Between a robot's tool flange and a bag gripper we need one plate that lets the whole gripper come off with six screws. The datum is the centre of the flange's face.

Above: flange ISO 9409-1-80-6-M8, 100 mm outside, with six M8 on an 80 mm circle and an 8 mm dowel at x 0, y 40. These six screws go in from below.

Below: the gripper's 12 mm deck, with a 104 mm hole in its middle, its top 12 mm below the flange's face. Under the deck stand two upright plates whose M8 threads lie at x ±76, y ±56; their screws go in from above. A 10 mm setting pin must pass at x -79, y 0.

Bag and gripper weigh 176 kg; sudden stops add 600 N m of tilt, and the wrist turns with up to 320 N m. All of it is moving weight. 200 a year.

The plate moves with the arm, so I take aluminium 6061, cut by laser. Only the register for the flange is milled, and the fitted holes are finished in a jig.

A recess 100 mm wide and 3 mm deep fits over the flange's edge and centres the gripper; the dowel fixes its angle. The plate is 15 mm thick, so 12 mm remain under the recess for the six screws. Tilt loads the worst of them with 2 x 600 / (6 x 0.04) = 5.0 kN, which an M8 carries easily. Their heads lie in the deck's central hole.

The four gripper screws sit outside the flange, 94 mm from the centre, where a key reaches them from above. They pass through plate and deck into the upright plates, so the load doesn't rely on the deck's own fastening. A square of 180 mm with rounded corners takes them in. The setting pin has a close hole of its own.

The model, in FreeCAD:

```python
"""Adapter plate. The origin is the middle of its underside, 12 mm below the flange's face; Z points up to the flange."""

import math
import FreeCAD as App
import Part
from FreeCAD import Vector

BOTH = (-1, 1)
LEAD_IN = 1  # chamfer at the mouth of each seat
H7 = 0.01  # a reamed hole over its dowel or bush


def circle_of(pcd, count, first=0.0):
    return [(pcd / 2 * math.cos(a), pcd / 2 * math.sin(a)) for a in (math.radians(first + 360 * k / count) for k in range(count))]


def four(x, y):
    return [(i * x, j * y) for i in BOTH for j in BOTH]


M8_CLEARANCE = 9
SERVICE_PIN = (10, 150, 14, 14)  # diameter, length, knob, its height; it locks the lift screw, and zeroes waist and wrist
WRIST_OUTPUT = (100, 82, 20)
WRIST_ZERO_X = -79  # the service pin passes through deck and adapter into the bracket when the gripper is at 0
FLANGE_PCD = 80  # ISO 9409-1-80-6-M8
FLANGE_DOWEL_D = 8
ADAPTER = (180, 15)
ADAPTER_RECESS = 3
SIDE_IN = 46
SIDE_T = 20
SIDE_MID = SIDE_IN + SIDE_T / 2


def through_holes(points, d):
    return [Part.makeCylinder(d / 2, ADAPTER[1] + 2, Vector(x, y, -1)) for x, y in points]


def seat(shape, d, depth, z):
    """A bore down from the height z, with its lead-in."""
    shape = shape.cut(Part.makeCylinder(d / 2, depth, Vector(0, 0, z - depth)))
    return shape.cut(Part.makeCone(d / 2, d / 2 + LEAD_IN, LEAD_IN, Vector(0, 0, z - LEAD_IN)))


plate = Part.makeBox(ADAPTER[0], ADAPTER[0], ADAPTER[1], Vector(-ADAPTER[0] / 2, -ADAPTER[0] / 2, 0))
plate = plate.makeFillet(12, [e for e in plate.Edges if e.BoundBox.ZLength > ADAPTER[1] / 2])
plate = seat(plate, WRIST_OUTPUT[0], ADAPTER_RECESS, ADAPTER[1])

holes = through_holes(circle_of(FLANGE_PCD, 6), M8_CLEARANCE)
holes += through_holes(four(76, SIDE_MID), M8_CLEARANCE)
holes += through_holes([(0, FLANGE_PCD / 2)], FLANGE_DOWEL_D + H7)
holes += through_holes([(WRIST_ZERO_X, 0)], SERVICE_PIN[0] + H7)
for hole in holes:
    plate = plate.cut(hole)

result = plate
Part.show(result)
```
